Three air clamps at 120° hold a vacuum furnace's door shut, and each needs a seat on the rim of the chamber's flange, at radius 533.5 mm; 36 seats are needed a year. All radii are from the chamber's axis: the clamp's base is 92 mm wide, 9.5 mm thick, reaches from 571 to 765 mm, and has holes for M8 × 25 screws at 588 and 690 mm, 37 mm to each side. The clamp presses on the door at 502 mm with up to 1.2 kN; a 12.7 mm gusset supports the seat from behind, and one seat in three also carries a sheet hood 140 mm wide inside, held by M5 screws in its sides at 625 and 695 mm, and a push-button plate beneath; two in three have a small cable clip on the back.

The seat joins a removable clamp to a welded flange, so it is a flat block of 19 mm S235 plate, cut to shape and tapped, then welded to the rim and the gusset. Its inner edge is an arc of 533.5 mm radius that fits the rim.

It is 140 mm wide, so the hood fits straight over its sides. It ends at 712 mm, 22 mm beyond the outer screws; the clamp's own base can overhang from there.

The thickness serves the threads. The M8 screws find 25 − 9.5 = 15.5 mm of steel, nearly twice their diameter, and the M5 holes in the sides have 7 mm of plate above and below them.

Bending is mild. At the inner screws, 1,200 × (588 − 502) / 7,500 mm³ gives 14 MPa, even without the gusset.

All three get the M5 holes, though only one wears a hood, so there is a single part to cut and no wrong one to weld on.

CAD program (CadQuery, mm):

```python
"""Clamp bracket."""

import cadquery as cq

T19 = 19.05
FLANGE_D = 1067
BRACKET_W = 140
BRACKET_END = 712
BASE_BOLTS = [(x, y) for x in (588, 690) for y in (-37, 37)]
GUARD_SCREW_X = (625, 695)
SIDES = (-1, 1)

flange = cq.Workplane("XY", origin=(0, 0, -T19)).circle(FLANGE_D / 2).extrude(T19)

bracket = (
    cq.Workplane("XY", origin=(500, 0, -T19))
    .box(BRACKET_END - 500, BRACKET_W, T19, centered=(False, True, False))
    .cut(flange)
    .faces(">Z")
    .workplane(origin=(0, 0, 0))
    .pushPoints(BASE_BOLTS)
    .hole(8)
)

for s in SIDES:
    guard_screws = (
        cq.Workplane("XZ", origin=(0, s * BRACKET_W / 2, -T19 / 2))
        .pushPoints([(x, 0) for x in GUARD_SCREW_X])
        .circle(5 / 2)
        .extrude(s * 14)
    )
    bracket = bracket.cut(guard_screws)

result = bracket
```
